A servo motor's encoder needs a cover at the rear of a 59.6 mm square housing with relieved corners, past which M5 screws with 8.5 mm heads are driven at (±24.7, ±24.7). Measured from the cover's front face, the encoder is 46 mm across and reaches 17.3 mm back. Four ears of the motor's rear housing also stand 2 mm into the cover and reach 27.3 mm from the axis: 20.4 mm wide at the top, 18.4 mm at each side and 33.4 mm at the bottom. Behind the bottom ear, two screw heads and a pin reach 27.2 mm below the axis and up to 6 mm back. Behind the top ear, an earth screw with its washer reaches 24.1 mm above the axis, 10.3 mm to one side and 5.2 mm back; its lug runs on to 13.3 mm on that side, no higher than 23.1 mm above the axis. The cover is fastened to the housing by four M3 screws at (±26.5, ±16), over a gasket that must end up 1 mm thick. A cable receptacle sits on its top, 29.5 mm above the axis and centred 10.4 mm back: an 11.8 mm round skirt enters the cover, and four M3 screws stand 6.7 mm along and 14.5 mm across from the centre. Expect oil splashes, a warm motor and cables that are pulled; we need 30,000 a year.

At 30,000 a year a mould pays, and glass-filled PBT stands oil and warmth. Walls are 2.2 mm with 0.7 degrees of draft, but for the flat roof, which is 1.9 mm at the front and 2.1 mm at the back; the inside ends 18.3 mm back, 1 mm behind the encoder.

Plastic creeps under a screw, and the gasket would then lose its squeeze. So the four 5 mm lugs have 4.3 mm holes for steel sleeves, moulded in; sleeves 6 mm long bear on the housing and fix the gap at 1 mm. Behind the lugs the corners are cut back, which leaves the screw heads open to a key from behind.

The receptacle needs a flat, square seat. A side core therefore forms the roof without draft, together with the port of about 12.1 mm and four 4 mm holes for threaded inserts. Under those holes the roof thickens to 5.8 mm, which leaves 1.2 mm below their 4.6 mm depth. A pocket between each pair of holes keeps the pads from becoming one thick lump that would sink.

CAD program (FreeCAD, mm):

```python
"""Encoder cap."""

import math
import FreeCAD as App
import Part
from FreeCAD import Vector

SIZE = 60
HEIGHT = SIZE / 2
BODY, FLAT, RELIEF_R, EDGE_R = 59.6, 38.4, 5.5, 1
BACK_AT = 74
GASKET_T = 1
CAP_AT, CAP_L = BACK_AT + GASKET_T, 20.5
TIE_X, TIE_Y = 26.5, 16
TIES = [(i * TIE_X, j * TIE_Y) for i in (-1, 1) for j in (-1, 1)]
DRAFT = 1
CAP_TOP = 29.5
CAP_DRAFT, CAP_WALL, LUG_H, RECESS_X, RECESS_Y, RECESS_R = 0.7, 2.2, 5, 23.3, 12.1, 3
PAD_X, PAD_T = 10.8, 5.8
SLEEVE_D = 4.3
INSERT_D = 4
INSERT_DEPTH = 4.6
SIGNAL_PORT_AT = 85.4
SIGNAL_PORT_D = 12
SIGNAL_SCREWS = [(i * 6.7, j * 14.5) for i in (-1, 1) for j in (-1, 1)]


def quartered(corners):
    """Corners of the first quadrant, mirrored into all four."""
    upper = corners + [(-x, y, r) for x, y, r in corners[::-1]]
    return upper + [(x, -y, r) for x, y, r in upper[::-1]]


def rounded(corners, z, inset=0):
    """A wire at height z through counterclockwise corners (x, y, radius), moved inwards by inset."""
    points = [Vector(x, y, z) for x, y, r in corners]
    arcs = []
    for i, corner in enumerate(points):
        u = (corner - points[i - 1]).normalize()
        v = (points[(i + 1) % len(points)] - corner).normalize()
        nu, nv = Vector(-u.y, u.x, 0), Vector(-v.y, v.x, 0)
        side = 1 if u.cross(v).z > 0 else -1
        r = corners[i][2] - side * inset
        tip = corner + (nu + nv) * (inset / (1 + nu.dot(nv)))
        t = r * math.tan(u.getAngle(v) / 2)
        start, end = tip - u * t, tip + v * t
        center = start + nu * (side * r)
        arcs.append((start, center + (tip - center).normalize() * r, end))
    edges = []
    for i, (start, middle, end) in enumerate(arcs):
        edges.append(Part.Arc(start, middle, end).toShape())
        edges.append(Part.LineSegment(end, arcs[(i + 1) % len(arcs)][0]).toShape())
    return Part.Wire(edges)


def drafted(corners, height, z=0, angle=CAP_DRAFT):
    """A prism on the corners that narrows upwards by the draft angle."""
    inset = height * math.tan(math.radians(angle))
    return Part.makeLoft([rounded(corners, z), rounded(corners, z + height, inset)], True, True)


def body_corners(size=BODY, flat=FLAT):
    """The square section with its corners relieved for the mounting screws."""
    return quartered([(size / 2, flat / 2, EDGE_R), (flat / 2, flat / 2, RELIEF_R), (flat / 2, size / 2, EDGE_R)])


def slot(center, length, width):
    """A slot's outline across Y, its length along Z."""
    r = width / 2
    a = length / 2 - r
    p1, p2 = center + Vector(r, 0, -a), center + Vector(r, 0, a)
    p3, p4 = center + Vector(-r, 0, a), center + Vector(-r, 0, -a)
    return Part.Wire([
        Part.LineSegment(p1, p2).toShape(),
        Part.Arc(p2, center + Vector(0, 0, a + r), p3).toShape(),
        Part.LineSegment(p3, p4).toShape(),
        Part.Arc(p4, center + Vector(0, 0, -a - r), p1).toShape(),
    ])


CAP_PORT = Vector(0, CAP_TOP, SIGNAL_PORT_AT - CAP_AT)


def cap_room():
    """The room in the cap, with a pad at each side of the roof for the receptacle's inserts"""
    side, flank, x, y = BODY / 2 - CAP_WALL, FLAT / 2 - CAP_WALL, RECESS_X - CAP_WALL, RECESS_Y - CAP_WALL
    wall = [(side, y, 1), (x, y, RECESS_R + CAP_WALL), (x, flank + 0.6, 1)]
    roof = [*wall, (flank, flank + 1.2, 2), (flank, CAP_TOP - PAD_T, 1), (PAD_X, CAP_TOP - PAD_T, 2), (PAD_X, side, 1)]
    floor = [*wall, (flank, flank + 1.2, 3), (flank, side, 1)]
    right = [(x, -y, r) for x, y, r in floor[::-1]] + roof
    height = CAP_L - CAP_WALL
    room = drafted(right + [(-x, y, r) for x, y, r in right[::-1]], height)
    return room.makeFillet(0.6, [e for e in room.Edges if e.CenterOfMass.z > height - 0.01])


def cap_port_cores():
    """What the side core forms in the roof: the port, four insert holes, and a pocket that thins each pad."""
    inwards = Vector(0, -1, 0)
    slope = math.tan(math.radians(DRAFT))
    r, depth = SIGNAL_PORT_D / 2 + 0.05, CAP_WALL + 1
    cores = [Part.makeCone(r, r - depth * slope, depth, CAP_PORT, inwards)]
    for z, x in SIGNAL_SCREWS:
        cores.append(Part.makeCylinder(INSERT_D / 2, INSERT_DEPTH, CAP_PORT + Vector(x, 0, z), inwards))
    depth = PAD_T - CAP_WALL
    narrowing = 2 * depth * slope
    for z, x in SIGNAL_SCREWS[:2]:
        center = CAP_PORT + Vector(x, 0, 0)
        mouth = slot(center, 6.4, 4)
        end = slot(center + inwards * depth, 6.4 - narrowing, 4 - narrowing)
        cores.append(Part.makeLoft([mouth, end], True, True))
    return cores


def cap_skin():
    """The cap's outside; its top is flat and has no draft, as the side core forms it."""
    skin = drafted(body_corners(), CAP_L)
    recesses = []
    for i in (-1, 1):
        for j in (-1, 1):
            x, y = i * (RECESS_X + 6), j * (RECESS_Y + 7)
            corners = [(x - 6, y - 7), (x + 6, y - 7), (x + 6, y + 7), (x - 6, y + 7)]
            recesses.append(drafted([(*c, RECESS_R) for c in corners], CAP_L, LUG_H, -CAP_DRAFT))
    skin = skin.cut(recesses)
    ribs = [e for e in skin.Edges if abs(e.CenterOfMass.z - (LUG_H + CAP_L) / 2) < 0.5]
    ribs = [e for e in ribs if abs(e.CenterOfMass.x) > HEIGHT - 1 or abs(e.CenterOfMass.y) > FLAT / 2 - 1]
    skin = skin.makeFillet(EDGE_R, ribs)
    skin = skin.makeFillet(0.6, [e for e in skin.Edges if e.CenterOfMass.z > CAP_L - 0.01])
    return skin.cut(Part.makeBox(2 * SIZE, SIZE, 2 * SIZE, Vector(-SIZE, CAP_TOP, -SIZE)))


part = cap_skin()
part = part.cut(cap_room())
part = part.cut(cap_port_cores())
part = part.cut([Part.makeCylinder(SLEEVE_D / 2, LUG_H, Vector(x, y, 0)) for x, y in TIES])

result = part
Part.show(result)
```
